At each end of a sand-filled fuse link, a seal is clamped between a ceramic body and a metal plate. It must keep in grains of 0.2 mm and up, beside copper at about 110 °C. Yearly need: 600,000.

Measured from the blade axis, with x to the rear:

- The plate's main area is 44.5 × 28.5 mm, centred at x = −0.5; the body is 0.5 mm larger all round.
- The clamped gap is 0.4 mm, and ground ceramic and stamped metal must both be followed.
- The sand cavity is 32.5 × 18 mm, centred on the axis.
- A blade foot 22 mm in diameter stands through the gap.
- An indicator channel 8.6 × 2.2 mm, centred at x = −20, must stay open.
- Four 2.9 mm screws pass on a 37 × 21 mm pattern centred at x = −0.5.

Aramid fibre sheet stands the heat and gives a little under the screws. Cut at 0.5 mm and clamped to 0.4 mm, it takes up small errors of both faces. A steel-rule die suits the flat shape, provided that no web is too narrow; the least here is 2 mm, beside the screw holes.

The outline follows the plate's main area. The opening is as long as the cavity, 32.5 mm, but 23 mm wide, which clears the 22 mm foot by 0.5 mm each side. That leaves side webs of 2.75 mm.

A notch 9.5 mm wide, open to the front, clears the indicator's channel. Between notch and cavity a 2.65 mm web remains, to keep sand from the moving leg. The screw holes are 3.5 mm.

The part in FreeCAD (millimetres):

```python
"""Gasket."""

import math

import FreeCAD as App
import Part
from FreeCAD import Vector

BODY_X = -0.5  # the standard lets the body stand 15 behind the blade at most
CAVITY_D = 32.5
CHANNEL_X = -20
CHANNEL_D = 2.2
GASKET_T = 0.5
OPENING_W, OPENING_R, NOTCH_W = 23, 9, 9.5  # the gasket clears foot and flag
SCREW_PITCH = (37, 21)
CLEAR_D = 3.5  # screw holes as wide as the plate's, to take up 1% of scatter in the fired body
PLATE_D = 44.5
PLATE_W = 28.5
PLATE_R = 3
NOTCH_R = 0.5
SCREW_PLACES = [(BODY_X + i * SCREW_PITCH[0] / 2, j * SCREW_PITCH[1] / 2)
                for i in (-1, 1) for j in (-1, 1)]


def mirrored(half):
    return half + [(x, -y, r) for x, y, r in reversed(half)]


PLATE_FRONT = BODY_X - PLATE_D / 2
GASKET_OUTLINE = mirrored([
    (PLATE_FRONT + PLATE_D, PLATE_W / 2, PLATE_R), (PLATE_FRONT, PLATE_W / 2, PLATE_R),
    (PLATE_FRONT, NOTCH_W / 2, NOTCH_R), (CHANNEL_X + CHANNEL_D / 2, NOTCH_W / 2, NOTCH_R)])
OPENING_OUTLINE = mirrored([
    (CAVITY_D / 2, OPENING_W / 2, OPENING_R), (-CAVITY_D / 2, OPENING_W / 2, OPENING_R)])


def rounded(corners):
    """Face with the given right-angled corners (x, y, radius)."""
    points = [Vector(x, y, 0) for x, y, _ in corners]
    arcs = []
    for i, (_, _, r) in enumerate(corners):
        p = points[i]
        to_last = (points[i - 1] - p).normalize()
        to_next = (points[(i + 1) % len(points)] - p).normalize()
        middle = p + (to_last + to_next) * (r * (1 - math.sqrt(0.5)))
        arcs.append((p + to_last * r, middle, p + to_next * r))
    edges = []
    for i, (start, middle, end) in enumerate(arcs):
        edges.append(Part.makeLine(arcs[i - 1][2], start))
        edges.append(Part.Arc(start, middle, end).toShape())
    return Part.Face(Part.Wire(edges))


gasket = rounded(GASKET_OUTLINE).extrude(Vector(0, 0, GASKET_T))
gasket = gasket.cut(rounded(OPENING_OUTLINE).extrude(Vector(0, 0, GASKET_T)))
for x, y in SCREW_PLACES:
    gasket = gasket.cut(Part.makeCylinder(CLEAR_D / 2, GASKET_T, Vector(x, y, 0)))

result = gasket
Part.show(result)
```
